This part carries the whole voltage of a T-shaped cable connector: 26 kV to earth, 200 kV in an impulse. Distances run from the crossing of the two axes.

- Earthed jacket round it, inside sizes: crossbar 79 mm across from 94 mm at the rear, neck 71, collar 80 out to 110.5 in front; leg 97 down to 128, tapering to 76 at 220, ending at 233.
- Live screen within it: 59 mm across to 33 either way, up to 72 across in the leg, down to 129. It houses the cable's lug: a flat palm at the crossing, 40 mm across and 16 thick over its contact pads, and a barrel down the leg to 101.
- Bushing in front: cone 46 mm across at 9.5, 56 at 99.5, then a 70 mm shoulder. A rigid plug mirrors the cone at the rear.
- A cap's bead, 66.4 mm across, needs room from 94 to 89 at the rear.
- A rubber cable adapter, 62 mm across, enters the leg and ends flush at 245. Tape seals the leg's end.

All three joints and the tape must keep out water. 20,000 a year.

Solid rubber has to fill everything between jacket and live screen and also act as the spring in three sliding joints. I use EPDM, injected at the collar's face with both conductive parts already in the tool, so that it bonds to them. All three are the same rubber and shrink together.

The thinnest place between live screen and jacket is over the crossbar's sleeves: 39.5 − 29.5 = 10 mm. There the field is 26 / (29.5 × ln(39.5/29.5)) = 3.0 kV/mm.

Both cones are 1.5 mm smaller across than what enters them, the collar's bore is 69 mm on the 70 mm shoulder, and the leg's bore is 60 mm for the adapter. Polished cores form these faces without a parting line.

Behind the rear lip a recess 68 mm across takes the cap's bead. The last 12 mm of the leg are bare and separate the jacket from the cable's screen. Three ridges, 1.5 mm deep, give the tape a hold.

The part in CadQuery (millimetres):

```python
"""Insulation."""

import cadquery as cq

CONE_TIP_R, CONE_FOOT_R, CONE_L = 23, 28, 90
SHOULDER_R, SHOULDER_L, CONTACT_PROUD = 35, 11, 1.5
SQUEEZE = 0.75  # a side, by which the cones and the palm stretch the rubber
GRIP = 0.5  # a side, by which the bushing's shoulder and the cap's spigot stretch it
PALM_R = 20
PAD_Z = 8
BARREL_END = -101
TIP_X = PAD_Z + CONTACT_PROUD
FOOT_X = TIP_X + CONE_L
FRONT_X, REAR_X = FOOT_X + SHOULDER_L, -97
BAR_R, NECK_R, COLLAR_R = 42, 38, 41.5
STEP_X, STEP_L, COLLAR_X, COLLAR_RISE = 60.5, 5, 91.5, 3
NOSE_R, LEG_R, CUFF_R = 38, 51, 40.5
NOSE_Y, BELLY_Y, TAPER_Y, WRIST_Y, MOUTH_Y = 10, -50, -128, -220, -245
BLEND, BORE_R, LEAD_IN = 3, 30, 3
RIDGES, RIDGE_PITCH, RIDGE_R, RIDGE_DEPTH = 3, 4, 41.5, 1.5
CUFF_Y = MOUTH_Y + RIDGES * RIDGE_PITCH
SEAM_W, SEAM_H = 0.6, 0.3
COLLAR_BORE_R, MOUTH_R = SHOULDER_R - GRIP, BORE_R + LEAD_IN / 2
JACKET, COLLAR_WALL = 2.5, 1.5  # the wall thins round the collar
LIP_R, LIP_L = 32, 3  # the jacket turns in at the rear; this lip holds and earths the cap
RECESS_R, RECESS_L = 34, 8  # room behind the lip for the cap's bead
SLEEVE_R, SLEEVE_X, THROAT_R, THROAT_Y = 29.5, 33, 26, -32
SCREEN_R, SCREEN_Y, WAIST_R, WAIST_Y = 36, -129, 31, -46
BEAD, BEAD_DIP = 3, 0.4  # the inner screen's ends are full round, and leave each bore at a shallow angle
CHAMBER_R, SEAT_Y = 25, BARREL_END - 7  # the barrel grows by up to 6 as it is crimped
SLOT_T, SLOT_R, SLOT_Y, RAMP_Y = 2 * PAD_Z + 1, PALM_R + 1, -26, -72  # the ramps end up pressing on the barrel's shoulder
LAND_R, LAND_X = PALM_R - SQUEEZE, 6  # the land stops the palm on the axis and takes its voltage

AXIS_X = ((0, 0), (1, 0))
AXIS_Y = ((0, 0), (0, 1))


def cone_r(x):
    """Radius of the type C cone at x; the rear socket mirrors the front one."""
    return CONE_TIP_R + (CONE_FOOT_R - CONE_TIP_R) * (abs(x) - TIP_X) / CONE_L


def profile(*corners):
    """A closed outline through its corners; a third number is the radius of that corner."""
    points = [cq.Vector(*corner[:2]) for corner in corners]
    face = cq.Face.makeFromWires(cq.Wire.makePolygon(points, close=True))
    for point, (_, _, *radius) in zip(points, corners):
        if radius:
            vertex = min(face.Vertices(), key=lambda v: (v.Center() - point).Length)
            face = face.fillet2D(radius[0], [vertex])
    return cq.Workplane("XY").newObject([face.outerWire()]).toPending()


def bar_profile(inset):
    """Half the crossbar, out to the face that lies inset under its outside."""
    bar, neck, collar = BAR_R - inset, NECK_R - inset, COLLAR_R - min(inset, COLLAR_WALL)
    rear, shift = REAR_X + (LIP_L if inset > 0 else 0), inset / 2
    return profile(
        (rear, 0), (FRONT_X, 0), (FRONT_X, collar),
        (COLLAR_X + COLLAR_RISE + shift, collar, 2), (COLLAR_X + shift, neck, 1.5),
        (STEP_X + STEP_L - shift, neck, 2), (STEP_X - shift, bar, 2), (rear, bar, 1))


def leg_profile(inset):
    """Half the leg: it swells out of the crossbar, runs straight and tapers to a short straight wrist."""
    nose, wrist, cuff = (NOSE_R - inset, NOSE_Y), (CUFF_R - inset, WRIST_Y), (CUFF_R - inset, CUFF_Y)
    belly, taper = (LEG_R - inset, BELLY_Y), (LEG_R - inset, TAPER_Y)
    return (
        cq.Workplane("XY")
        .moveTo(*nose)
        .lineTo(0, NOSE_Y)
        .lineTo(0, CUFF_Y)
        .lineTo(*cuff)
        .lineTo(*wrist)
        .lineTo(*taper)
        .lineTo(*belly)
        .tangentArcPoint(nose, relative=False)
        .close()
    )


def tee(inset):
    """Crossbar and leg, blended into one."""
    leg = leg_profile(inset).revolve(360, *AXIS_Y)
    bar = bar_profile(inset).revolve(360, *AXIS_X)
    return leg.union(bar).edges("%BSPLINE").fillet(BLEND + inset)


def sockets():
    """The bore of the crossbar: EN 50181 type C socket in front, then the palm's land, the plug's socket and the cap's seat."""
    tip, seat, lip = CONE_TIP_R - SQUEEZE, REAR_X + RECESS_L, REAR_X + LIP_L
    return profile(
        (REAR_X, 0), (FRONT_X, 0), (FRONT_X, COLLAR_BORE_R), (FOOT_X, COLLAR_BORE_R, 1),
        (FOOT_X, CONE_FOOT_R - SQUEEZE, LEAD_IN), (TIP_X, tip),
        (PAD_Z, tip), (LAND_X, LAND_R), (-LAND_X, LAND_R), (-PAD_Z, tip),
        (-TIP_X, tip), (seat, cone_r(seat) - SQUEEZE),
        (seat, RECESS_R), (lip, RECESS_R), (lip, LIP_R), (REAR_X, LIP_R)).revolve(360, *AXIS_X)


def leg_bore():
    """The bore of the leg: cable entry, seat for the adapter, and a lug chamber whose two ramps steer the palm into its slot."""
    bore = profile(
        (0, 0), (0, MOUTH_Y), (MOUTH_R, MOUTH_Y), (BORE_R, MOUTH_Y + LEAD_IN, 4), (BORE_R, SEAT_Y),
        (CHAMBER_R, SEAT_Y), (CHAMBER_R, WAIST_Y), (SLOT_R, SLOT_Y), (SLOT_R, 0)).revolve(360, *AXIS_Y)
    ramp = (
        profile((SLOT_T / 2, 0), (SLOT_T / 2, SLOT_Y, 8), (CHAMBER_R + 1, RAMP_Y), (CHAMBER_R + 1, 0))
        .extrude(2 * (CHAMBER_R + 1))
        .translate((0, 0, -(CHAMBER_R + 1)))
    )
    return bore.cut(ramp).cut(ramp.mirror("YZ"))


def screen_form():
    """The inner screen's outside; at each of its three ends a round bead lifts it off the sliding joint."""
    root, heel, swell = SLEEVE_X - BEAD - 1, SCREEN_Y + BEAD + 1, SEAT_Y + 6
    under = cone_r(root) - SQUEEZE - BEAD_DIP
    end = [(root, 0), (root, under), (SLEEVE_X, under, BEAD), (SLEEVE_X, SLEEVE_R, BEAD)]
    sleeve = profile(*end, *[(-x, *rest) for x, *rest in reversed(end)]).revolve(360, *AXIS_X)
    leg = profile(
        (0, 0), (0, heel), (BORE_R - BEAD_DIP, heel), (BORE_R - BEAD_DIP, SCREEN_Y, BEAD), (SCREEN_R, SCREEN_Y, BEAD),
        (SCREEN_R, swell, 20), (WAIST_R, swell + 15, 20), (WAIST_R, WAIST_Y, 16), (THROAT_R, THROAT_Y, 5), (THROAT_R, 0),
    ).revolve(360, *AXIS_Y)
    return sleeve.union(leg)


def cuff_ring():
    """The ridged ring of bare insulation that ends the leg and breaks the screen."""
    ridges = [(0, MOUTH_Y)]
    for n in range(RIDGES):
        y = MOUTH_Y + n * RIDGE_PITCH
        ridges += [
            (RIDGE_R, y, 1), (RIDGE_R, y + RIDGE_PITCH - 1, 1),
            (RIDGE_R - RIDGE_DEPTH, y + RIDGE_PITCH - 0.5), (RIDGE_R - RIDGE_DEPTH, y + RIDGE_PITCH)]
    ridges.append((0, CUFF_Y))
    ring = profile(*ridges).revolve(360, *AXIS_Y)

    # the seam runs on over the ridges and the end face
    window = (
        cq.Workplane("XY")
        .box(RIDGE_R, RIDGE_R, RIDGE_R, centered=(False, False, True))
        .translate((MOUTH_R + SEAM_W, CUFF_Y - RIDGE_R, 0))
    )
    seam = (
        profile(*ridges)
        .offset2D(SEAM_H)
        .extrude(SEAM_W)
        .translate((0, 0, -SEAM_W / 2))
        .intersect(window)
    )
    return ring.union(seam).union(seam.mirror("YZ"))


result = (
    tee(JACKET)
    .union(cuff_ring())
    .cut(screen_form())
    .cut(sockets())
    .cut(leg_bore())
)
```
